- One of a pair that hangs a pulley under the top plate of a lifting mast.
- Datum: the pulley's axis, at the middle of its width.
- The top plate's underside is 80 mm above.
- The lug's inner face stands 19.5 mm from the datum.
- A fixed 24.96 mm pin passes through both lugs; it must not turn or rattle. A key can reach it only from the truck's nose side.
- A 40 mm lifting rod stands upright 55 mm outboard and 50 mm toward the nose.
- Load: up to 7.5 kN straight down on each lug, at every lift.
- Indoors, dusty.
- 1200 are needed yearly.

Pull on the lug is modest, so handling the pin matters more than strength. I take 12 mm S355 plate, laser-cut and welded by its top edge to the plate above. Outboard, it ends 3.5 mm short of the lifting rod's nearest side.

The lug is 60 mm wide. Beside the 25.3 mm bore that leaves 17 mm of steel each way, enough length for a thread. An M6 hole is tapped from the nose-side edge into the bore, so a set screw can clamp the pin where a key reaches. It takes up the play and stops rotation without a flat or keeper plate.

The weakest section runs through bore and thread: 312 mm², or 24 MPa at 7.5 kN. The lower corners are rounded to 24 mm, because steel there carries little. The bore is round and plain, so the same lug serves on either side of a pulley.

CAD program (CadQuery, mm):

```python
"""Pulley lug. The origin is on the pin's axis at the middle of the lug's thickness, 25.5 mm to the side of the brief's datum."""

import cadquery as cq

SHEAVE = (25, 47, 30)
MAST_TOP = 1990
PLATE_T = 20
INNER_Z = (35, MAST_TOP - PLATE_T)
PULLEY_Z = 1890
PULLEY_LUG_T = 12
PULLEY_LUG_R = 30

top = INNER_Z[1] - PULLEY_Z
lug = (
    cq.Workplane("YZ")
    .center(0, (top - PULLEY_LUG_R) / 2)
    .rect(2 * PULLEY_LUG_R, top + PULLEY_LUG_R)
    .extrude(PULLEY_LUG_T / 2, both=True)
    .edges("|X and <Z")
    .fillet(24)
)
lug = lug.faces("<Y").workplane(origin=(0, 0, 0)).hole(6, PULLEY_LUG_R)
lug = lug.faces(">X").workplane(origin=(0, 0, 0)).hole(SHEAVE[0] + 0.3)

result = lug
```
